In a screw clamp 6.2 mm wide, this conductor takes 10 A from the wire to a circuit board.

Measure in mm from where the screw's axis meets the top of the wire channel: x toward the wire's entry, y up the screw, z sideways from the middle. The screw's tip bears at y 1 with 1,000 N. A steel frame, 5.2 long about the axis with a window 3.55 wide, slides round the conductor and squeezes the wire up against it. The wire must stop before x -5.

The board fills z -0.5 to 0.5 below y -5.35. Its plated hole, 2.4 in diameter, is at x -4.8, y -7.6, and it is laid on from the -z side. In earth clamps a 1.5 plate lies on the board's -z face and is soldered to the same joint.

Plastic seats hold the conductor at x 2.7 to 3.8 and at its rear. Room ends at x -5.4, y -8.7 and z ±2.48. We need 300,000 a year.

An L bent from 1 mm copper strip does the whole job. The flat arm lies between screw and wire. The leg behind it stops the wire at x -4.3 and leads down to the board.

The arm is 3.3 mm wide where the frame slides, which leaves 0.12 mm on each side, and its nose reaches x 3.7 to rest in the front seat. The leg widens to 4.8 mm, nearly the full room, so that the seats can take a pull on the wire. Two grooves, 0.2 mm deep, roughen the underside for grip.

Below y -5.15 the leg narrows and passes beside the board. A pin then turns sideways through the hole. It is 1.8 x 1 mm, so 10 A gives 5.6 A/mm2. It reaches z -2.2, which is 0.2 mm past the plate in the earth clamps, so one shape serves every clamp on this side.

ETP copper carries the current, and tin plating helps the solder joint.

The part in CadQuery (millimetres):

```python
"""Current bar. The origin is the brief's, but Z runs up the screw and Y sideways: the brief's y is Z here, and its z is -Y."""

import cadquery as cq

RIB = 0.7
PLAY = 0.1
ROOM = 0.2
YOKE_L = 5.2
YOKE_T = 0.65
YOKE_R = 0.35
OPEN = 3.8
TAIL_X = YOKE_L / 2 + YOKE_R + YOKE_T
THROAT_X = TAIL_X + ROOM
UNDER = -OPEN - YOKE_T - RIB  # underside of the plastic floor beneath the opened steel frame; the leg narrows here
SERRATIONS, SERRATION_W, SERRATION_L, SERRATION_DEPTH = (-1.1, 1.1), 0.5, 1.4, 0.2
BAR_T, BAR_R, BAR_W, BAR_NOSE, BAR_NECK = 1, 0.8, 3.3, THROAT_X - PLAY, 3.2
LEG_X, LEG_W = -4.8, 4.8
PIN_Y = -7.6
PIN_W = 1.8
PIN_REACH = 2.2
BOARD_T = 1

PIN_CUT = [(LEG_W / 2 + 1, UNDER), (-BOARD_T / 2, UNDER), (-BOARD_T / 2, PIN_Y + PIN_W / 2), (PIN_REACH - 0.3, PIN_Y + PIN_W / 2),
           (PIN_REACH, PIN_Y + 0.5), (PIN_REACH, PIN_Y - 0.5), (PIN_REACH - 0.9, PIN_Y - 1.7), (LEG_W / 2 + 1, PIN_Y - 1.7)]  # frees a bar's pin

inner, outer, end = LEG_X + BAR_T / 2, LEG_X - BAR_T / 2, PIN_Y - PIN_W / 2

bar = (
    cq.Workplane("XZ")
    .polyline([(BAR_NOSE, 0), (BAR_NOSE, BAR_T), (outer, BAR_T), (outer, end), (inner, end), (inner, 0)])
    .close()
    .extrude(LEG_W / 2, both=True)
    .edges(cq.selectors.NearestToPointSelector((outer, 0, BAR_T)))
    .fillet(BAR_R + BAR_T)
    .edges(cq.selectors.NearestToPointSelector((inner, 0, 0)))
    .fillet(BAR_R)
)

neck_cut = (
    cq.Workplane("XY", origin=(-BAR_NECK, BAR_W / 2, 0))
    .box(BAR_NECK + BAR_NOSE + 1, LEG_W - BAR_W / 2, BAR_T, centered=False)
    .edges("|Z")
    .fillet(0.5)
)
pin_cut = (
    cq.Workplane("YZ", origin=(outer, 0, 0))
    .polyline(PIN_CUT)
    .close()
    .extrude(BAR_T)
    .edges("|X and <Y")
    .fillet(0.3)
)
serrations = (
    cq.Workplane("XY")
    .pushPoints([(x, 0) for x in SERRATIONS])
    .box(SERRATION_W, SERRATION_L, 2 * SERRATION_DEPTH)
)

result = bar.cut(neck_cut).cut(neck_cut.mirror("XZ")).cut(pin_cut).cut(serrations)
```
